The body of a miniature thermocouple plug encloses parts that are already wired, and its front face is the datum. Two contacts, 0.8 mm thick at 7.9 mm centres, stand 12 mm out of it and run 11 mm in. They are fixed on a nylon plate 1.5 mm thick that lies from 1.5 to 17.5 mm, 13.5 mm wide in front and 7.5 mm behind, with two 1 mm locating holes at 15.4 mm, 3.8 mm apart. Two 0.9 mm cores pass between those holes. The lead's 4 mm polyurethane jacket starts at 19 mm. Users plug in with 50 N and may pull the lead with 30 N, often at an angle. Sockets can sit 25 mm apart, polarity must be readable, and type K calls for green. Production is 2,000 a year, for dry workshops.

Moulding the body over the wired parts needs no screws or clamp. Green polyurethane (TPU) is chosen because it matches the lead's jacket. It surrounds the last 15.4 mm of it, so 30 N means 0.16 MPa on the jacket's surface.

The body is under 21 mm wide, which leaves room beside a second plug, and 7.5 mm thick. Its sides are scooped to about 15 mm, for finger and thumb. Plus and minus signs stand in recesses 0.4 mm deep on the top.

Behind it, five ribs get smaller toward the lead. The webs between them lie flat and upright in turn, so the tail bends both ways and spreads the bend.

The two-plate mould parts at mid-thickness, with 1° of draft each way. Its pins hold the nylon plate at the two locating holes and leave 1.4 mm holes in the body.

The model, in FreeCAD:

```python
"""Plug body."""

import math

import FreeCAD as App
import Part
from FreeCAD import Vector

EDGE = 0.2
SIDE = {"positive": -1, "negative": 1}
BLADE_PITCH, BLADE_T, BLADE_L = 7.9, 0.8, 12  # miniature flat-pin thermocouple connector, ASTM E1684
TANG_W, TANG_L, EYE_L, EYE_W, PEG_X = 4, 11, 3.8, 1.8, 4.5
CARRIER_X, CARRIER_L, CARRIER_W, CARRIER_END_W, CARRIER_T = 1.5, 16, 13.5, 7.5, 1.5
HEAD_LAP, HEAD_T = 0.4, 0.5
PLUG_L, PLUG_T, CORNER_R, PLUG_EDGE, DRAFT = 23, 7.5, 0.5, 0.3, 1
PLUG_CORNERS, SCALLOP_R = [(0, 8.2), (4.4, 10.3), (19, 10), (PLUG_L, 5)], [5, 12, 6]
MARK_X, MARK_PITCH, MARK_D, MARK_DEPTH, MARK_BAR = 3.1, 10, 4, 0.4, 0.5
PIN_X, PIN_PITCH, PIN_D = 15.4, 3.8, 1.4
RIBS, RIB_X, RIB_PITCH, RIB_T, RIB_R = 5, 22.4, 2.6, 1.6, 1
RIB_W, RIB_H, RIB_STEP, WEB_T, SHEATH_D = 9.4, 7, 0.4, 1.3, 5.2
PLUG_END = RIB_X + (RIBS - 1) * RIB_PITCH + RIB_T
JACKET_START, CORE_D, CORE_ROOM, CORE_LAP = 19, 0.9, 1, 2.5
LEAD_D = 4

X_AXIS = Vector(1, 0, 0)
SLOPE = math.tan(math.radians(DRAFT))


def outline(arcs, z):
    """A closed wire, symmetric about X: arcs (centre, start, end) of its +Y side from left to right, joined by flats."""
    upper = []
    for centre, start, end in arcs:
        middle = centre + (start + end - centre * 2).normalize() * (start - centre).Length
        upper.append([Vector(p.x, p.y, z) for p in (start, middle, end)])
    lower = [[Vector(p.x, -p.y, z) for p in arc] for arc in upper]
    loop = lower + [arc[::-1] for arc in reversed(upper)]
    edges = []
    for arc, following in zip(loop, loop[1:] + loop[:1]):
        edges.append(Part.Arc(*arc).toShape())
        if (following[0] - arc[2]).Length > 1e-6:
            edges.append(Part.LineSegment(arc[2], following[0]).toShape())
    return Part.Wire(edges)


def drafted_block(x, length, width, height):
    """A block on the parting plane, centred on (x, 0), that narrows upwards."""
    inset = height * SLOPE
    x1, x2, y = x - length / 2, x + length / 2, width / 2
    block = Part.makeWedge(x1, 0, -y, inset - y, x1 + inset, x2, height, y, y - inset, x2 - inset)
    return block.rotated(Vector(0, 0, 0), X_AXIS, 90)


def make_blade_carrier():  # its pegs are heat-staked: they fill the blades' eyes and spread into heads
    normal = Vector((CARRIER_W - CARRIER_END_W) / 2, CARRIER_L, 0).normalize()
    left, right = [
        Vector(x, CARRIER_W / 2 - (CORNER_R + x * normal.x) / normal.y, 0) for x in (CORNER_R, CARRIER_L - CORNER_R)
    ]
    sections = []
    for rise in (0, CARRIER_T):
        inset = rise * SLOPE
        reach = normal * (CORNER_R - inset)
        arcs = [
            (left, Vector(inset, left.y, 0), left + reach),
            (right, right + reach, Vector(CARRIER_L - inset, right.y, 0)),
        ]
        sections.append(outline(arcs, rise - BLADE_T / 2 - CARRIER_T))
    carrier = Part.makeLoft(sections, True, True).translated(Vector(CARRIER_X, 0, 0))

    r, d = EYE_W / 2 + HEAD_LAP, (EYE_L - EYE_W) / 2
    slot = Part.Wire(
        [
            Part.Arc(Vector(d, -r, 0), Vector(d + r, 0, 0), Vector(d, r, 0)).toShape(),
            Part.LineSegment(Vector(d, r, 0), Vector(-d, r, 0)).toShape(),
            Part.Arc(Vector(-d, r, 0), Vector(-d - r, 0, 0), Vector(-d, -r, 0)).toShape(),
            Part.LineSegment(Vector(-d, -r, 0), Vector(d, -r, 0)).toShape(),
        ]
    )
    head = Part.Face(slot).extrude(Vector(0, 0, HEAD_T))
    heads = [head.translated(Vector(PEG_X, side * BLADE_PITCH / 2, BLADE_T / 2)) for side in SIDE.values()]
    return [carrier] + heads


def core_route(side):
    """A core in the plug: welded on its blade, it passes between the mould's two pins into the jacket."""
    z = BLADE_T / 2 + CORE_D / 4
    return [
        Vector(TANG_L - CORE_LAP, side * BLADE_PITCH / 2, z),
        Vector(PIN_X, side * CORE_D / 2, z),
        Vector(JACKET_START, side * CORE_D / 2, z),
    ]


def meeting_point(a, b, from_a, from_b):
    """The point at the given distances from a and b, to the left of the way from a to b."""
    along = b - a
    length = along.Length
    along.normalize()
    t = (from_a**2 - from_b**2 + length**2) / (2 * length)
    return a + along * t + Vector(-along.y, along.x, 0) * math.sqrt(from_a**2 - t**2)


def plug_half():
    """The plug's upper half without its tail, drafted from the parting plane."""
    points = [Vector(x, y, 0) for x, y in PLUG_CORNERS]
    scallops = [meeting_point(a, b, r, r) for a, b, r in zip(points, points[1:], SCALLOP_R)]

    def end_corner(x, scallop, radius):
        return Vector(x, scallop.y - math.sqrt((radius + CORNER_R) ** 2 - (x - scallop.x) ** 2), 0)

    corners = [end_corner(CORNER_R, scallops[0], SCALLOP_R[0])]
    for n in range(len(scallops) - 1):
        corners.append(
            meeting_point(scallops[n + 1], scallops[n], SCALLOP_R[n + 1] + CORNER_R, SCALLOP_R[n] + CORNER_R)
        )
    corners.append(end_corner(PLUG_L - CORNER_R, scallops[-1], SCALLOP_R[-1]))

    # the top outline: flats move inwards, corners shrink and scallops grow about their centres
    sections = []
    for z in (0, PLUG_T / 2):
        inset = z * SLOPE
        centres, joints = [corners[0]], [Vector(inset, corners[0].y, 0)]
        for n, (scallop, radius) in enumerate(zip(scallops, SCALLOP_R)):
            centres += [scallop, corners[n + 1]]
            for corner in corners[n : n + 2]:
                joints.append(scallop + (corner - scallop).normalize() * (radius + inset))
        joints.append(Vector(PLUG_L - inset, corners[-1].y, 0))
        sections.append(outline(list(zip(centres, joints, joints[1:])), z))

    half = Part.makeLoft(sections, True, True)
    return half.makeFillet(PLUG_EDGE, [edge for edge in half.Edges if edge.BoundBox.ZMin > PLUG_EDGE])


def plug_shape():
    """The plug's outside, as the mould forms it."""
    plug = plug_half()
    for n in range(RIBS):  # the tail's ribs, tied by webs that lie flat and upright in turn
        x, width, height = RIB_X + n * RIB_PITCH + RIB_T / 2, RIB_W - n * RIB_STEP, RIB_H - n * RIB_STEP / 2
        rib = drafted_block(x, RIB_T, width, height / 2)
        raised = [edge for edge in rib.Edges if edge.CenterOfMass.z > PLUG_EDGE]
        rib = rib.makeFillet(RIB_R, [edge for edge in raised if abs(edge.CenterOfMass.x - x) < EDGE])
        raised = [edge for edge in rib.Edges if edge.CenterOfMass.z > PLUG_EDGE]
        rib = rib.makeFillet(EDGE, [edge for edge in raised if abs(edge.CenterOfMass.x - x) > EDGE])
        plug = plug.fuse(rib)
        if n:
            web_w, web_h = (width - RIB_STEP, WEB_T) if n % 2 else (WEB_T, height - RIB_STEP)
            plug = plug.fuse(drafted_block(x - RIB_PITCH / 2, RIB_PITCH, web_w, web_h / 2))
    # the underside is like the top, without the polarity signs
    plug = plug.fuse(plug.mirror(Vector(0, 0, 0), Vector(0, 0, 1)))

    sheath = Part.makeCylinder(SHEATH_D / 2, PLUG_END - RIB_T / 2 - RIB_X, Vector(RIB_X, 0, 0), X_AXIS)
    plug = plug.fuse(sheath).removeSplitter()
    for side in SIDE.values():
        plug = plug.cut(Part.makeCylinder(PIN_D / 2, 2 * PLUG_T, Vector(PIN_X, side * PIN_PITCH / 2, -PLUG_T)))

    # the polarity signs stand in round recesses
    z = PLUG_T / 2 - MARK_DEPTH
    for side in SIDE.values():
        y = side * MARK_PITCH / 2
        recess = Part.makeCylinder(MARK_D / 2, MARK_DEPTH, Vector(MARK_X, y, z))
        upright = Part.makeBox(MARK_BAR, 2 * MARK_D, 2 * MARK_DEPTH, Vector(MARK_X - MARK_BAR / 2, y - MARK_D, z))
        recess = recess.cut(upright)
        if side == SIDE["positive"]:
            crossbar = Part.makeBox(2 * MARK_D, MARK_BAR, 2 * MARK_DEPTH, Vector(MARK_X - MARK_D, y - MARK_BAR / 2, z))
            recess = recess.cut(crossbar)
        plug = plug.cut(recess)
    return plug


def plug_insert():
    """What lies in the plug's mould: carrier, blades, cores and the jacket's end."""
    jacket_end = Part.makeCylinder(LEAD_D / 2, PLUG_END, Vector(JACKET_START, 0, 0), X_AXIS)
    parts = make_blade_carrier()
    for side in SIDE.values():
        blade = Part.makeBox(
            BLADE_L + TANG_L,
            TANG_W,
            BLADE_T,
            Vector(-BLADE_L, side * BLADE_PITCH / 2 - TANG_W / 2, -BLADE_T / 2),
        )
        weld, pins, jacket = core_route(side)
        bend = Part.BSplineCurve()
        bend.interpolate([weld, pins], InitialTangent=X_AXIS, FinalTangent=X_AXIS)
        route = Part.Wire([bend.toShape(), Part.LineSegment(pins, jacket).toShape()])
        profile = Part.Wire([Part.Circle(weld, X_AXIS, CORE_ROOM / 2).toShape()])
        core = route.makePipeShell([profile], True, False)
        parts += [blade, core]
    return jacket_end.multiFuse(parts).removeSplitter()


result = plug_shape().cut(plug_insert()).removeSplitter()
Part.show(result)
```
